Please design the floor, front and rear of the sealed hull of a barn-cleaning robot. x runs rearward from the front wheel axis, y from the centre line, z up from the ground.

Flat side panels close it, with inner faces at y ±197.5. The lid frame's underside starts at x 102, z 159 and rises rearward at 17.5° for 440 mm. The outer walls stand at x 102 and x 622. Tray bosses stand on the inner floor at z 60.5. Gearboxes inside reach z 270 and x 571, with a corner radius of 8 mm there.

Openings: two M16 lamp stems in front at y ±138, z 137; behind, an M16 fuse holder at y 40, z 140 and a 28 mm socket at y 35, z 190. An M12 vent goes on top at the rear.

It is hosed daily in manure and ammonia, and must stand 1 m of water (10 kPa). Keep 50 mm off the ground. We build 200 a year.

The tub has to be watertight, so the fewer seams the better. One strip of 2.5 mm 304, laser-cut with its holes and folded five times, makes front, floor, rear and tail deck. The seams that must be watertight all lie at its edges.

Water pressure sets the thickness. The floor spans 395 mm between the sides: 0.38 × 0.01 × 395² / 2.5² gives about 95 MPa, against a yield of 205.

The floor's underside lies at z 58. At both ends it rises through a 24 mm chamfer at 45°, so the nose rides over lumps. The rear wall stops at z 262 and the deck slopes up from there to the lid frame. That clears the gearboxes by about 6 mm, and water runs off it. The vent sits on this slope, 30 mm from the edge.

All bends have a 3 mm inside radius, so one tool folds them. Holes are 0.4 mm over their stems; seals under the flanges close them.

The model, in FreeCAD:

```python
"""Hull tub."""

import FreeCAD as App
import Part
from FreeCAD import Vector
from math import atan2, cos, degrees, radians, sin, tan

SIDES = (-1, 1)  # left, right
BEND_R = {1.5: 1.5, 2: 2.5, 2.5: 3, 3: 4, 4: 5, 5: 6.5}  # inside radius for each sheet thickness
HULL_T, HULL_HALF = 2.5, 200
NOSE_X, NOSE_Z, TAIL_X, TAIL_Z, FLOOR_Z, CHINE = 102, 159, 622, 262, 58, 24
SLOPE = 17.5
RIM_L = 440
CREST = (NOSE_X + RIM_L * cos(radians(SLOPE)), NOSE_Z + RIM_L * sin(radians(SLOPE)))
HULL_PATH = [(NOSE_X, NOSE_Z), (NOSE_X, FLOOR_Z + CHINE), (NOSE_X + CHINE, FLOOR_Z), (TAIL_X - CHINE, FLOOR_Z), (TAIL_X, FLOOR_Z + CHINE), (TAIL_X, TAIL_Z), CREST]
TAIL_SLOPE = degrees(atan2(CREST[1] - TAIL_Z, TAIL_X - CREST[0]))
LAMP_Y = 138
LAMP_Z = 137
STEM_D = 16
SOCKET_Y = 35
SOCKET_Z = 190
SOCKET_D = 28
FUSE_Y = 40
FUSE_Z = 140
GLAND_D = 12  # M12 x 1.5
VENT_BACK = 30  # from the rear edge of the hull


def polar(centre, radius, angle):
    return (centre[0] + radius * cos(radians(angle)), centre[1] + radius * sin(radians(angle)))


def heading(a, b):
    return degrees(atan2(b[1] - a[1], b[0] - a[0]))


def turn(a, b, c):
    """Degrees by which the way from a over b to c turns left."""
    return (heading(b, c) - heading(a, b) + 180) % 360 - 180


def xz(point):
    return Vector(point[0], 0, point[1])


def outline(*corners):
    """A polygon; a corner (u, v, radius) is rounded."""
    marks = []
    for a, b, c in zip(corners[-1:] + corners, corners, corners[1:] + corners[:1]):
        if len(b) > 2:
            angle = turn(a, b, c)
            reach = b[2] * tan(radians(abs(angle) / 2))
            inward = heading(a, b) + angle / 2 + (90 if angle > 0 else -90)
            middle = polar(b, b[2] / cos(radians(angle / 2)) - b[2], inward)
            marks.append((xz(polar(b, reach, heading(b, a))), xz(middle), xz(polar(b, reach, heading(b, c)))))
        else:
            marks.append((xz(b),))
    edges = []
    for mark, following in zip(marks, marks[1:] + marks[:1]):
        if len(mark) > 1:
            edges.append(Part.Arc(*mark).toShape())
        edges.append(Part.LineSegment(mark[-1], following[0]).toShape())
    return Part.Face(Part.Wire(edges))


def strip(path, t, r):
    """The section of a bent strip whose metal lies to the left of the path."""
    near, far = [path[0]], [polar(path[0], t, heading(*path[:2]) + 90)]
    for a, b, c in zip(path, path[1:], path[2:]):
        angle = turn(a, b, c)
        near.append((*b, r + t if angle > 0 else r))
        far.append((*polar(b, t / cos(radians(angle / 2)), heading(a, b) + angle / 2 + 90), r if angle > 0 else r + t))
    return outline(*near, path[-1], polar(path[-1], t, heading(*path[-2:]) + 90), *reversed(far))


def aim(point, way):
    """Origin at the point, z along the way."""
    return App.Placement(Vector(*point), App.Rotation(Vector(0, 0, 1), Vector(*way)))


def on_tail():
    """The place of the vent on the sloping rear deck, z pointing out of the hull."""
    x, z = polar((TAIL_X, TAIL_Z), VENT_BACK, 180 - TAIL_SLOPE)
    return App.Placement(Vector(x, 0, z), App.Rotation(Vector(0, 1, 0), TAIL_SLOPE))


def hole(place, radius):
    """A cutter through the sheet, with some excess on both sides."""
    cutter = Part.makeCylinder(radius, 3 * HULL_T, Vector(0, 0, -2 * HULL_T))
    return cutter.transformed(place.toMatrix())


half = HULL_HALF - HULL_T
section = strip(HULL_PATH, HULL_T, BEND_R[HULL_T])
tub = section.translated(Vector(0, -half, 0)).extrude(Vector(0, 2 * half, 0))

holes = [hole(aim((NOSE_X, s * LAMP_Y, LAMP_Z), (-1, 0, 0)), STEM_D / 2 + 0.2) for s in SIDES]
holes.append(hole(aim((TAIL_X, FUSE_Y, FUSE_Z), (1, 0, 0)), STEM_D / 2 + 0.2))
holes.append(hole(aim((TAIL_X, SOCKET_Y, SOCKET_Z), (1, 0, 0)), SOCKET_D / 2 + 0.2))
holes.append(hole(on_tail(), GLAND_D / 2 + 0.2))

result = tub.cut(holes)
Part.show(result)
```
